- The undriven pivot pin of a water cannon's pitch joint. It joins the moving outlet to a fixed arm, and also carries a ring that swings inside the outlet.
- Datum: the outer face of the outlet's ear, on the pitch axis; plus is outboard.
- Ear: 13.8 mm thick, bore 25 mm, four M6 threads on a rectangle of 36 × 30 mm.
- Arm: inner face at +7, outer face at +27; bronze bush of 30 mm bore from +7 to +21.
- Swinging ring: bronze bush of 24 mm bore from -20 to -15.3.
- Load at 16 bar: 14.6 kN across the arm's bush, 7.3 kN across the ring's.
- Slow turning through 120°, greased, in water spray.
- Needed: 40 a year.

All its working surfaces are round and share one axis, so it is a turned part. 304 resists the spray and runs well enough in greased bronze at this slow speed.

The outer journal is 29.9 mm and ends flush with the arm. The load acts 7.5 mm from the flange: 14,600 × 7.5 / 2,620 = 42 MPa in bending. The bush sees 14,600 / (30 × 14) = 35 MPa.

A 24.96 mm pilot fits the ear's bore closely and takes the cross load, so the screws needn't work in shear. The flange is 64 mm across and 6.5 mm thick, which leaves 0.5 mm to the arm. Screw heads would rub there, so the four holes are countersunk.

The nose, 23.9 mm in diameter, reaches to -19.8 and fills the ring's bush.

CAD program (CadQuery, mm):

```python
"""Free trunnion."""

import cadquery as cq

CLEAR = {3: 3.4, 4: 4.5, 5: 5.5, 6: 6.6, 8: 9, 10: 11, 12: 13.5, 16: 17.5}

EAR_Y = 95
ARM_Y = 102
ARM_T = 20
EAR_BOLTS = [(x, y) for x in (-18, 18) for y in (-15, 15)]
TRUNNION_D = 30
SEGMENT_PIN = 75
PIN_D = 24
EAR_BORE = 81.2
EAR_HOLE = 25
TRUNNION_FLANGE = 6.5
SINK_D = 13.44

r = TRUNNION_D / 2 - 0.06
end = ARM_Y + ARM_T - EAR_Y
nose, pin, pilot = SEGMENT_PIN - EAR_Y + 0.2, PIN_D / 2 - 0.05, EAR_HOLE / 2 - 0.02

result = (
    cq.Workplane("XZ")
    .polyline([
        (0, nose), (pin - 0.3, nose), (pin, nose + 0.3), (pin, EAR_BORE - EAR_Y + 0.3),
        (pilot, EAR_BORE - EAR_Y + 0.8), (pilot, 0), (32, 0), (32, TRUNNION_FLANGE),
        (r, TRUNNION_FLANGE), (r, end - 1), (r - 1, end), (0, end),
    ])
    .close()
    .revolve(360, (0, 0, 0), (0, 1, 0))
    .copyWorkplane(cq.Workplane("XY", origin=(0, 0, TRUNNION_FLANGE)))
    .pushPoints(EAR_BOLTS)
    .cskHole(CLEAR[6], SINK_D, 90, depth=TRUNNION_FLANGE)
)
```
